A swinging arm carries the right drive wheel, motor and gears of a floor robot.

Datum: axle centre, and a plane 129 mm from the robot's middle; outboard is positive.
- Pivot 58.8 mm ahead, level with the axle; swing 27°.
- Motor on the pivot, inboard: can 24.4 × 30.8 mm, spigot 6.4 mm, M2.5 holes 17 mm apart.
- Inboard pivot seat: half-round, 28.5 mm, from −26 to −24 mm.
- Gear pins, 2 mm, at 14.7, 29.4 and 44.1 mm from the axle. Gear undersides at 11.8, 7.2 and 2.6 mm.
- Axle bush 8 × 4 mm, from −1 to 3 mm.
- Wheel face at −1.5 mm; its rim is open, 57 mm inside.
- Cover meets it at 8 mm, with 2.2 mm screws 38 mm ahead (±15.6 mm high) and 15.6 mm behind.
- Spring hook 6.7 mm ahead of the pivot, 29.2 mm above, at 9.5 mm; pull 17.6 N.
- Tyre load 17 N, wheel torque 0.6 N m. Hair and grit.
- 50,000 a year.

Shaft centres must hold while the wheel pulls from one side, so the arm is moulded in 30% glass-filled nylon.

One piece does three jobs. The gear tray has a 2 mm floor with bosses for the pins and the bush. The motor's cup, 28.8 mm outside at its root, is also the inboard pivot, which saves a separate shaft. Its bore opens from about 24.5 to 25.2 mm, so the core can leave and the can still fits at the bottom. A rib beside the cup stops 0.3 mm from the pivot seat and limits side play.

A 58 mm disc shields the open wheel. Its lip reaches 1.5 mm into the rim with 0.5 mm clearance all round, to keep hair from the axle. The 2.6 mm core under the middle pin's boss runs on through the lip's 0.5 mm root radius, to −0.5 mm. If it ended at the datum plane, the radius would overhang its mouth by 0.4 mm, an undercut up to 0.2 mm thick.

The spring lever is 4.4 mm wide and 8 mm deep. At its foot the pull gives 17.6 × 15.6 / 25.8 = 11 MPa in bending. It ends in a 3 mm lug that overhangs, so the hook's loop stays free.

The part in CadQuery (millimetres):

```python
"""Right wheel arm. The origin is the axle's centre in the datum plane; +x points ahead to the pivot, +y up and +z outboard."""

from math import cos, radians, sin, sqrt, tan
import cadquery as cq

WALL = 2
DRAFT, BORE_DRAFT = 0.7, 0.55
BLEND, ROOT = WALL / 2, WALL / 4               # radii of inside corners: between walls; at the roots of ribs and bosses
HARD_GRIP = 0.02
LEAD_IN = 0.3
BOSS, PILOT = 4.8, 1.75                        # for 2.2 mm thread-forming screws for plastics
MODULE = 0.7
PINION = 11
CLUSTER = 31
LEVEL = 4.6
END_PLAY = 0.2
MESH = MODULE * (PINION + CLUSTER) / 2
FIRST_Z = 2.6                                  # from a motor's face to the first wheel
PIN_D, PIN_SEAT, PIN_FLOOR, CASE_R = 2, 3, 0.8, 14.4
CAN_370 = (24.4, 30.8, 17, 6.4, 2)
RIM_R = 30.5
ARM = 4 * MESH
ARM_X = 129
ARM_RIM = 8
ARM_SCREWS = [(38, 15.6), (38, -15.6), (-15.6, 0)]
BUSH_D = 8
BUSH_L = 4
LEVER, LEVER_STEM, LEVER_LEAN, LEVER_W, EYE_D, EYE_T = 30, 24.3, 13, 4.4, 6.4, 3
HOOD_X = 103


def lean(height, draft=DRAFT):
    """What a drafted wall moves over this height."""
    return abs(height) * tan(radians(draft))


def turned(*profile):
    """A profile of (radius, z) corners, revolved about the z axis."""
    return cq.Workplane("XZ").polyline(profile).close().revolve(360, (0, 0, 0), (0, 1, 0))


def arm_plan(z, less=0):
    r = CASE_R - less
    return cq.Workplane("XY", origin=(ARM / 2, 0, z)).slot2D(ARM + 2 * r, 2 * r)


ARM_SHAFTS = [k * MESH for k in (3, 2, 1)]
ARM_LEVELS = [FIRST_Z + k * LEVEL for k in range(3)]
ARM_PIN_SEATS = [PIN_SEAT, PIN_SEAT, 4.7]

body = arm_plan(0).extrude(ARM_RIM, taper=DRAFT)
for x, y in ARM_SCREWS:
    body = body.union(cq.Workplane("XY", origin=(x, y, 0)).circle(BOSS + 0.3 - (BOSS + 0.3) / 2).extrude(ARM_RIM, taper=DRAFT))

# dust shield, whose lip runs inside the wheel's rim
body = body.union(cq.Workplane("XY").circle(RIM_R - 1.5).extrude(WALL))
body = body.union(cq.Workplane("XY").circle(RIM_R - 2.5).circle(RIM_R - 4).extrude(-3))
body = body.edges(cq.selectors.BoxSelector((-28.5, -28.5, -0.1), (28.5, 28.5, 0.1), boundingbox=True)).fillet(ROOT)
body = body.edges(cq.selectors.BoxSelector((-20, -20, WALL - 0.1), (28, 20, WALL + 0.1), boundingbox=True)).fillet(BLEND)

# the spring's lever, with x along it from the pivot
lever_plane = cq.Plane(
    origin=(ARM, 0, ARM_RIM),
    xDir=(sin(radians(LEVER_LEAN)), cos(radians(LEVER_LEAN)), 0),
    normal=(0, 0, 1),
)
lever = (
    cq.Workplane(lever_plane)
    .center((CASE_R + LEVER_STEM) / 2, 0)
    .slot2D(LEVER_STEM - CASE_R + LEVER_W, LEVER_W)
    .extrude(-ARM_RIM, taper=DRAFT)
)

# The flat lug that the spring's hook goes through. It overhangs the lever's end, so that the hook's loop is free.
neck_r, eye_r = LEVER_W / 2 - 0.1, EYE_D / 2
c = (neck_r - eye_r) / (LEVER - LEVER_STEM)    # direction of the radius to the tangent points
s = sqrt(1 - c * c)
neck = (
    cq.Workplane(lever_plane)
    .center((CASE_R + 4 + LEVER_STEM) / 2, 0)
    .slot2D(LEVER_STEM - CASE_R - 4 + 2 * neck_r, 2 * neck_r)
    .extrude(EYE_T)
)
eye = (
    cq.Workplane(lever_plane)
    .moveTo(LEVER_STEM + neck_r * c, -neck_r * s)
    .lineTo(LEVER + eye_r * c, -eye_r * s)
    .threePointArc((LEVER + eye_r, 0), (LEVER + eye_r * c, eye_r * s))
    .lineTo(LEVER_STEM + neck_r * c, neck_r * s)
    .threePointArc((LEVER_STEM - neck_r, 0), (LEVER_STEM + neck_r * c, -neck_r * s))
    .close()
    .moveTo(LEVER, 0)
    .circle(1.3)
    .extrude(EYE_T)
)
body = body.union(lever).union(neck.union(eye))

inside = arm_plan(ARM_RIM, WALL - 0.1).extrude(WALL - ARM_RIM, taper=DRAFT).faces("<Z").edges().fillet(BLEND)
body = body.cut(inside)

# the motor's cup is the inboard trunnion; a rib stops it at its saddle
cup = cq.Workplane("XY", origin=(ARM, 0, 0)).circle(CASE_R).extrude(-28, taper=DRAFT)
rib = (
    cq.Workplane("XY", origin=(ARM + (CASE_R + 1) / 2, 0, 0))
    .rect(CASE_R + 1, 2)
    .extrude(HOOD_X + WALL + 0.3 - ARM_X, taper=DRAFT)
)
can = (
    cq.Workplane("XY", origin=(ARM, 0, -28))
    .circle(CAN_370[0] / 2 + 0.4)
    .extrude(28, taper=DRAFT)
    .faces(">Z")
    .edges()
    .fillet(ROOT)
)
body = body.union(cup).union(rib).cut(can)
motor_seat = (
    cq.Workplane("XY", origin=(ARM, 0, 0))
    .circle(CAN_370[3] / 2 + 0.1)
    .pushPoints([(0, CAN_370[2] / 2), (0, -CAN_370[2] / 2)])
    .circle(1.4)
    .extrude(WALL)
)
body = body.cut(motor_seat)

# the axle's bush
body = body.union(cq.Workplane("XY", origin=(0, 0, -1)).circle(BUSH_D / 2 + 2).extrude(BUSH_L))
body = body.cut(cq.Workplane("XY", origin=(0, 0, BUSH_L - 1)).circle(BUSH_D / 2).extrude(-BUSH_L, taper=BORE_DRAFT))

# Bosses with blind seats for the gears' pins; the tall ones are cored from outside.
for x, level, deep in zip(ARM_SHAFTS, ARM_LEVELS, ARM_PIN_SEATS):
    top = level - END_PLAY
    foot = max(top - deep, PIN_FLOOR)
    boss = cq.Workplane("XY", origin=(x, 0, WALL)).circle(2.5 + lean(top - WALL)).extrude(top - WALL, taper=DRAFT)
    r = (PIN_D - HARD_GRIP) / 2
    mouth_r = PIN_D / 2 + LEAD_IN
    seat = turned((0, top), (mouth_r, top), (r, top - (mouth_r - r)), (r, foot), (0, foot))
    body = body.union(boss).cut(seat.translate((x, 0, 0)))
    if foot > WALL:
        # on through the lip's root radius, which would overhang its mouth
        core = cq.Workplane("XY", origin=(x, 0, -ROOT)).circle(1.3).extrude(foot - PIN_FLOOR + ROOT, taper=DRAFT)
        body = body.cut(core)

# roots of the bush and of the two tall bosses
body = body.edges(
    cq.selectors.BoxSelector((-7, -7, WALL - 0.1), (33, 7, WALL + 0.1), boundingbox=True)
    + cq.selectors.BoxSelector((-7, -7, -0.1), (7, 7, 0.1), boundingbox=True)
).fillet(ROOT)

# Drafted pilot holes with a lead-in.
bottom = ARM_RIM - 6
pilot = turned(
    (0, ARM_RIM),
    (PILOT / 2 + LEAD_IN, ARM_RIM),
    (PILOT / 2, ARM_RIM - LEAD_IN),
    (PILOT / 2 - lean(6, BORE_DRAFT), bottom),
    (0, bottom),
)
for x, y in ARM_SCREWS:
    body = body.cut(pilot.translate((x, y, 0)))

result = body
```
